- Job: the middle body of a small servo motor. It holds the stator, joins the two end plates and sheds 33 W or more into still air at 40 °C.
- Datum: front end face and shaft axis. The rear end face is at 52.05 mm.
- End plates: both 57.2 mm square. The front one has a spigot of 46.97 x 1.2 mm, the rear one of 47.97 x 1.2 mm.
- Stator stack: 47.96 mm across, 35 mm long, its front at 8.55 mm. It goes in from the rear and is glued.
- Four M3 screws run from plate to plate at x ±24, y ±16.9 mm.
- A round winding key, 3.9 mm across, lies 24.5 mm from the axis at 233 degrees, seen from the rear. Its front stops at 45.65 mm.
- Mounting screws with heads up to 8 mm stand behind the front plate at x and y ±23.57 mm.
- Peak torque on the stack is 1.31 Nm.
- The motor runs on up to 340 V and its earth wire ends on the rear plate. The front plate is earthed through this housing, so the end faces and spigot seats must be bare metal.
- 600 a year.

The outside needs surface and the inside needs accurate seats, so I extrude the section in 6063-T6, saw it, then face and bore it. Ribs cost nothing per piece that way. Sixteen grooves, 2 mm deep, add nearly a quarter to the outline, and the outside is anodised black before the bar is sawn. The end faces and bores are cut afterwards, so they stay bare and carry the earth.

The housing as drawn misses the 33 W. Its outside is 0.0143 m²; at 15 W/m²K and 100 °C, where the winding's thermistor trips, that gives 13 W. The winding makes 33 W cold, but 43 W at 100 °C, where copper resists 31% more. The other 30 W must leave through the end plates, so for rated torque the front plate needs a metal mount. An aluminium plate of 250 x 250 x 6 mm with both sides free, 0.125 m², sheds 30 W at 24 K above the air, taking 10 W/m²K.

The corners are cut away from 19.5 mm outwards. That leaves 4.07 mm from each mounting screw's centre to the wall, enough for an 8 mm head.

A 48 mm bore from the rear takes stack and rear spigot. It stops at 8.55 mm, where the 47 mm front bore leaves a 0.5 mm shoulder for the stack. The glue round the stack carries the 1.31 Nm at about 0.01 N/mm². The winding key drops into a 4 mm notch, 6.4 mm deep from the rear face.

The tie screws get 3.4 mm through holes. Only 0.9 mm of metal remains between each hole and the nearest relief or groove, so the holes are drilled from both ends to limit drift.

The model, in CadQuery:

```python
"""Stator housing.

z runs rearward from the front end face, and y is up.
STACK_AT, INDEX_AT and PLATE_AT count from the front plate's front face, which lies FLANGE_T further forward.
"""

from math import cos, radians, sin
import cadquery as cq

FRAME = 57.2
FLANGE_T = 6.35
BODY_L = 52.05
LEAD_IN = 0.3
PLATE_AT = FLANGE_T + BODY_L
GROOVES, GROOVE_DEPTH = ((7.6, 11), (14, 17.4)), 2
RELIEF, RELIEF_R, RIB_R = 19.5, 3, 0.4
CLEARANCE = {2: 2.4, 2.5: 2.9, 3: 3.4, 4: 4.5}
TIE_X, TIE_Y = 24, 16.9
FRONT_BORE = 47
STACK_BORE = 48
STACK_AT = 14.9
INDEX_D = 4
INDEX_R = 24.5
INDEX_AT = 52
HALL_ANGLE = 233


def polar(r, angle):
    return r * cos(radians(angle)), r * sin(radians(angle))


def four(x, y):
    return [(x, y), (-x, y), (-x, -y), (x, -y)]


TIES = four(TIE_X, TIE_Y)
INDEX = polar(INDEX_R, HALL_ANGLE)


def recess(d, mouth, floor):
    """A bore with a lead-in at its mouth."""
    inward = LEAD_IN if floor > mouth else -LEAD_IN
    return (
        cq.Workplane("XZ")
        .polyline([(0, mouth), (d / 2 + LEAD_IN, mouth), (d / 2, mouth + inward), (d / 2, floor), (0, floor)])
        .close()
        .revolve(360, (0, 0), (0, 1))
    )


def reach(edge):
    """Distance of a lengthwise edge from the axis, along x or y, whichever is greater."""
    c = edge.Center()
    return max(abs(c.x), abs(c.y))


def extrusion():
    """The ribbed section; the flanks and the underside repeat the top."""
    half = FRAME / 2
    ribbed = (
        cq.Workplane("XY")
        .rect(FRAME, FRAME)
        .extrude(BODY_L)
        .pushPoints(four(half, half))
        .rect(2 * (half - RELIEF), 2 * (half - RELIEF))
        .cutBlind(BODY_L)
    )
    for inner, outer in GROOVES:
        middle, width = (inner + outer) / 2, outer - inner
        ribbed = (
            ribbed.pushPoints(four(middle, half))
            .rect(width, 2 * GROOVE_DEPTH)
            .cutBlind(BODY_L)
            .pushPoints(four(half, middle))
            .rect(2 * GROOVE_DEPTH, width)
            .cutBlind(BODY_L)
        )
    ribbed = ribbed.edges("|Z").filter(lambda e: reach(e) < RELIEF + RIB_R).fillet(RELIEF_R)
    return ribbed.edges("|Z").filter(lambda e: reach(e) > half - GROOVE_DEPTH - RIB_R).fillet(RIB_R)


body = (
    extrusion()
    .cut(recess(FRONT_BORE, 0, BODY_L))
    .cut(recess(STACK_BORE, BODY_L, STACK_AT - FLANGE_T))
)
ties = cq.Workplane("XY").pushPoints(TIES).circle(CLEARANCE[3] / 2).extrude(BODY_L)
index = (
    cq.Workplane("XY", origin=(0, 0, BODY_L))
    .moveTo(*INDEX)
    .circle(INDEX_D / 2)
    .extrude(-(PLATE_AT - INDEX_AT))
)

result = body.cut(ties).cut(index)
```
